- Job: runs through the middle of a hollow rotary joint. It carries the output's angle back to an encoder ring, and lets a power cable pass.
- Datum: the joint's output face, on the axis, positive outward.
- Output end: a disc with a 14.05 mm bore, from -5 to +4 mm.
- Encoder end: a hub with a 14.05 mm bore, from -157.2 to -170.2 mm.
- Between them a motor shaft spins round the part at up to 1,900 rpm. Its bore is 15.5 mm, and 15 mm at a magnet ring near -151 mm. No contact is allowed.
- Cable, in half of the joints: 11 mm across, twisted through as much as 150° as the joint moves. It needs room to turn.
- Load: only the drag of one small ball bearing.
- Indoors, dry.
- 20 a year.

The space is tight from both sides. The outside must be 14 mm to fit disc and hub, and the 11 mm cable must still turn freely inside. A 1.5 mm wall would leave a bore of exactly 11 mm, with no play at all.

I take stainless 304 tube of 14 × 0.5 mm. Its 13 mm bore leaves 1 mm round the cable, and steel keeps so thin a wall stiff. The torque is only bearing drag, so strength does not decide.

Outside, 0.5 mm remains to the spinning magnet ring and 0.75 mm to the motor shaft. The 0.05 mm of play in the disc is room for adhesive; at the other end, a set screw in the hub bears on the tube. This M3 screw gets threadlocker and only 0.1 N m, which presses with about 170 N and holds some 0.18 N m by friction, far more than the bearing's drag. At its usual torque it would dent the 0.5 mm wall toward the cable.

The tube is sawn to 174.2 mm, flush with the outer faces of disc and hub. It has no steps or holes, so drawn tube needs no turning, if its outside measures 13.95 to 14.00 mm. Common tube may be 0.1 mm over size and would not enter the 14.05 mm bores, so the order must state these limits.

Sawing leaves both ends of the bore sharp, and the twisting cable would chafe on them. Both inner edges are therefore rounded by 0.2 mm after sawing, which leaves 0.3 mm of the wall flat at each end.

CAD program (build123d, mm):

```python
"""Cable tube 45. The joint's output face, from which the brief counts, lies on z = 32."""

from dataclasses import dataclass
from build123d import *

LEAD_IN = 0.6


def outline(points, mode=Mode.ADD):
    area = sum(a[0] * b[1] - b[0] * a[1] for a, b in zip(points, [*points[1:], points[0]]))
    Polygon(*(points if area > 0 else points[::-1]), align=None, mode=mode)


def corners(sketch, inside):
    """The inside or the outside corners of a sketch's outline."""
    face, found = sketch.face(), []
    for vertex in face.vertices():
        point, near = Vector(vertex), []
        for edge in face.edges():
            near += [edge.position_at(abs(end - 0.3 / edge.length)) for end in (0, 1) if (edge.position_at(end) - point).length < 1e-4]
        middle = sum(near, Vector()) / len(near)
        if len(near) == 2 and (middle - point).length > 0.01 and not edge_is_seam(face, point) and face.is_inside(middle) != inside:
            found.append(vertex)
    return found


def edge_is_seam(face, point):
    return any(edge.is_closed and (edge.position_at(0) - point).length < 1e-4 for edge in face.edges())


def turned(points, lead_in=LEAD_IN):
    """The half section (radius, z) of a turned piece, with a lead-in on each square outside corner."""
    with BuildSketch(Plane.XZ) as section:
        outline(points)
        if lead_in:
            chamfer([v for v in corners(section, False) if v.X > 0], lead_in)
    return section.sketch


def sleeve(inner, outer, z0, z1):
    return [(inner / 2, z0), (outer / 2, z0), (outer / 2, z1), (inner / 2, z1)]


@dataclass(frozen=True)
class Wave:
    """A joint on a hollow strain wave unit. The flange seats on z = 0, the output looks up, the motor hangs below."""

    size: int
    ratio: int
    rated: int
    peak: int
    at_joint: tuple  # rated and peak N m that motor and reducer give together
    grams: tuple  # case, output, input
    flange: float
    flange_thick: float
    flange_circle: float
    flange_screws: tuple  # size and number
    body: float
    depth: float
    out_z: float
    output: float
    output_circle: float
    output_screws: tuple
    shaft: float
    hollow: float
    hub: float
    hub_circle: float
    hub_screw: int
    low: float  # the input's end
    stator: float
    stack: float
    stator_bore: float
    rotor_bore: float
    winding: float
    motor_rating: str
    motor_grams: tuple
    wall: float  # of the link, between reducer and motor housing
    housing: tuple  # outside of the motor housing: diameters, and where each ends
    brake: tuple  # diameter, length, N m

    @property
    def collar(self):
        return self.shaft + 5

    @property
    def stack_z(self):
        return self.low - 2 - self.stack

    @property
    def brake_z(self):
        return self.stack_z - self.winding - 6.5

    @property
    def ring_z(self):
        """The face of the motor's magnet ring; the output's ring faces the other side of the board."""
        return self.brake_z - self.brake[1] - 1 - MOTOR_HUB

    @property
    def board_z(self):
        return self.ring_z - RING_GAP - BOARD

    @property
    def end(self):
        return self.board_z - CAP

    @property
    def case(self):
        return self.stator + 14


BOARD = 1.6
W45 = Wave(45, 160, 402, 882, (400, 880), (5870, 2000, 590), 195, 16, 180, (6, 12), 160, 44, 32, 134, 100, (8, 8), 62, 52, 70, 61, 4, -52,
           115, 25, 87, 72, 6.5, "4.3 N m, 1900 rpm, 15 A", (920, 340), 40, ((195, -54),), (84, 18, 4))
W32 = Wave(32, 160, 178, 484, (175, 480), (2530, 900, 270), 147, 11, 132, (5, 8), 115, 32.5, 25, 97, 72, (5, 16), 44, 36, 54, 45, 4, -39.5,
           85, 13, 65, 54, 5.5, "1.4 N m, 3600 rpm, 9 A", (330, 98), 10, ((147, -19), (120, -36)), (72, 14, 2.2))
W25 = Wave(25, 160, 87, 229, (85, 225), (1500, 420, 130), 115, 9, 102, (4, 8), 90, 27.5, 21, 76, 57, (4, 12), 35, 29, 42, 35.5, 3, -33.5,
           70, 10, 53, 43, 5, "0.75 N m, 5200 rpm, 7 A", (190, 55), 0, ((126, -76),), (52, 14, 1.2))
TUBE, FEED_TUBE = (14, 11), (14, 13)  # the second is of stainless steel, and leaves the power cable room to twist
FEED_WAVES = (W45, W25)
SENSOR_HEIGHT = 0.9
RING_GAP = SENSOR_HEIGHT + 0.4  # from the board to a ring
MOTOR_HUB = 8.5
OUTPUT_HUB = 14.5
CAP = 10
w = W45

with BuildPart() as tube:
    revolve(turned(sleeve((FEED_TUBE if w in FEED_WAVES else TUBE)[1], TUBE[0], w.board_z - RING_GAP - OUTPUT_HUB, w.out_z + (1.5 if w is W32 else 4)), 0), Axis.Z)
    fillet(tube.edges().filter_by(GeomType.CIRCLE).group_by(SortBy.RADIUS)[0], 0.2)  # both ends of the bore, where the cable twists

result = tube.part
```
